The nose of a small foam airplane needs a front piece that holds its video camera, protects it in belly landings and lets cooling air into the body; 3,000 are needed a year, for use in full sun. Measured from the lens axis and the lens's front edge, the foam seat is 42.2 mm wide, reaches 16 mm below and 10.1 mm above the axis, and ends 22.1 mm back. The lens is 14 mm across, the 19 x 19 mm camera body lies from 10 to 20 mm back with an M2 screw in each side at 14.5 mm, and the camera is put in from behind after this piece is fixed, its screws then being tightened from the sides with a 1.5 mm key.

The camera arrives from behind, so the piece is a cup that is open at the rear. I mould it in ASA, which stands sunlight, with 1.4 mm walls. It flares from 32 mm wide in front to 42 mm at the rim, so the cavity draws off forward.

Two arms lie along the camera's sides. Their slots are open to the rear, so the camera slides in with its screws already started. The lens hole is about 14.4 mm, a little over the lens.

Air enters by a duct in each upper corner and three slots in the chin. The ducts lie beside the camera's screws, so a notch in each duct's inner wall lets the key through. The camera's top stands higher than the inside of the roof, so the roof is notched for it from the rear.

The model, in build123d:

```python
"""Bezel. x runs across, y aft and z up; the lens axis lies at x = 0, z = 22.5, and the lens's front edge at y = 2."""

import math
from build123d import *

DRAFT = 0.6
SHUT_DRAFT = 3  # on the edges of openings, where the mould's halves shut on each other
POD_ROWS = [
    (0, 7, 17, 14, 23.5, 29, 16, 37.5),
    (12, 4, 19, 13, 26, 35, 15, 49),
    (29, 2, 21, 12, 28.5, 43, 15, 60.5),
    (60, 0, 23, 11, 32, 52, 16, 74),
    (110, 0, 25, 11, 34.5, 60, 17, 82),
    (160, 0, 25, 13, 35, 65, 19, 85),
    (200, 0, 24, 16, 35, 75, 21, 86),
    (235, 1, 23, 20, 35, 84, 20, 92),
    (285, 3, 21, 26, 35, 85, 16, 93),
    (335, 22, 15, 48, 35, 77, 11, 91.5),
    (373, 42, 11, 58, 35, 65, 6, 89),
]
POD_HALF = POD_ROWS[-1][4]
CAMERA_Z = 22.5
CAMERA_SIDE = 19
CAMERA_BODY = (12, 22)
CAMERA_SCREW_Y = 16.5
LENS_D = 14
BEZEL_Y, BEZEL_HALF, BEZEL_Z, BEZEL_WALL = (4, 24), (16, 21), (8, 32.5), 1.4
INLET, INLET_END = (16.4, 20), 21


def corners(points, grow=0):
    """Each corner (u, v, radius) of an outline grown by an amount: where its rounding starts, its middle, where it ends, and its radius (+ turns left)."""
    flat = [Vector(p[0], p[1]) for p in points]
    hand = math.copysign(1, sum(a.cross(b).Z for a, b in zip(flat, flat[1:] + flat[:1])))
    out = []
    for k, here in enumerate(flat):
        come, go = (here - flat[k - 1]).normalized(), (flat[(k + 1) % len(flat)] - here).normalized()
        turn = math.atan2(come.cross(go).Z, come.dot(go))
        way = math.copysign(1, turn)
        here += Vector(come.Y + go.Y, -come.X - go.X) * (hand * grow / (1 + come.dot(go)))
        radius = max(points[k][2] + grow * way * hand, 0.2) if len(points[k]) > 2 else 0
        back = radius * math.tan(abs(turn) / 2)
        out.append((here - come * back, here + (go - come).normalized() * (radius / math.cos(turn / 2) - radius), here + go * back, radius * way))
    return out


def outline(points, grow=0):
    bends, edges = corners(points, grow), []
    for (start, middle, end, radius), after in zip(bends, bends[1:] + bends[:1]):
        if radius:
            edges.append(Edge.make_three_point_arc(start, middle, end))
        if (after[0] - end).length > 1e-6:
            edges.append(Edge.make_line(end, after[0]))
    return Wire(edges)


def rectangle(u0, u1, v0, v1, radius=0):
    return [(u, v, radius) if radius else (u, v) for u, v in ((u0, v0), (u1, v0), (u1, v1), (u0, v1))]


def prism(plane, points, start, end, draft=0, grow=0):
    """An outline drawn at start along the plane's normal and carried to end; it widens by the draft on its way."""
    first = plane.offset(start) * outline(points, grow)
    if not draft:
        return Solid.extrude(Face(first), plane.z_dir * (end - start))
    return Solid.make_loft([first, plane.offset(end) * outline(points, grow + abs(end - start) * math.tan(math.radians(draft)))], ruled=True)


def rod(start, end, d, end_d=None):
    way = Vector(end) - Vector(start)
    place = Plane(start, z_dir=way)
    return Solid.make_cone(d / 2, end_d / 2, way.length, place) if end_d else Solid.make_cylinder(d / 2, way.length, place)


def mirrored(shape):
    return shape.mirror(Plane.YZ)


ALONG_Y = Plane((0, 0, 0), x_dir=(1, 0, 0), z_dir=(0, -1, 0))  # u is x, v is z; its normal points forward


def bezel_body(wall):
    """The bezel's cup, or with a wall the room in it."""
    (front, rear), (low, high) = BEZEL_Y, BEZEL_Z
    return Solid.make_loft([ALONG_Y.offset(-front - wall) * outline(rectangle(-BEZEL_HALF[0], BEZEL_HALF[0], low, high - 0.4, 3), -wall),
                            ALONG_Y.offset(-rear - bool(wall) * 0.2) * outline(rectangle(-BEZEL_HALF[1], BEZEL_HALF[1], low - 1.2, high, 3), -wall)], ruled=True)


def bezel_cheeks():
    """Two slotted arms that take the camera's side screws."""
    end = CAMERA_SCREW_Y + 3.5
    arm = prism(ALONG_Y, rectangle(CAMERA_SIDE / 2 + 0.07, CAMERA_SIDE / 2 + 1.4, CAMERA_Z - 4, CAMERA_Z + 4), -end, -BEZEL_Y[0] - 0.5, DRAFT)
    arm -= prism(Plane.YZ, [(CAMERA_SCREW_Y - 1.2, CAMERA_Z - 1.1, 1), (end + 1, CAMERA_Z - 1.2), (end + 1, CAMERA_Z + 1.2), (CAMERA_SCREW_Y - 1.2, CAMERA_Z + 1.1, 1)], 0, 20)
    return [arm, mirrored(arm)]


INLET_OUTLINE = rectangle(INLET[0], POD_HALF, INLET[1], BEZEL_Z[1] + 5)


def bezel_room():
    """The room in the bezel, less the walls of its two air inlets; each wall has a notch for the key to the camera's screw, and the roof one for the camera."""
    key = prism(ALONG_Y, rectangle(0, POD_HALF, CAMERA_Z - 1.4, CAMERA_Z + 1.4), 1.4 - CAMERA_SCREW_Y, -BEZEL_Y[1], SHUT_DRAFT)
    walls = prism(ALONG_Y, INLET_OUTLINE, 0.1 - INLET_END, 0, 1, BEZEL_WALL).cut(key)
    roof = prism(ALONG_Y, rectangle(-CAMERA_SIDE / 2, CAMERA_SIDE / 2, CAMERA_Z + 6, BEZEL_Z[1]), 1 - CAMERA_BODY[0], -BEZEL_Y[1] - 0.2, SHUT_DRAFT, 0.3)
    return bezel_body(BEZEL_WALL).cut(walls, mirrored(walls)).fuse(roof)


def bezel_openings():
    """The lens hole, three slots in the chin and an air inlet at each upper corner."""
    front = BEZEL_Y[0]
    inlet = prism(ALONG_Y, INLET_OUTLINE, -INLET_END, 0, 1)
    return [rod((0, 0, CAMERA_Z), (0, front + BEZEL_WALL + 0.5, CAMERA_Z), LENS_D + 0.6, LENS_D + 0.4), inlet, mirrored(inlet),
            *(prism(ALONG_Y, rectangle(x - 2.5, x + 2.5, BEZEL_Z[0] - 2, BEZEL_Z[0] + 2.6, 0.8), -front - 4, 0, 1) for x in (-9, 0, 9))]


with BuildPart() as bezel:
    add(bezel_body(0))
    add(bezel_room(), mode=Mode.SUBTRACT)
    add(bezel_openings(), mode=Mode.SUBTRACT)
    add(bezel_cheeks())

result = bezel.part
```
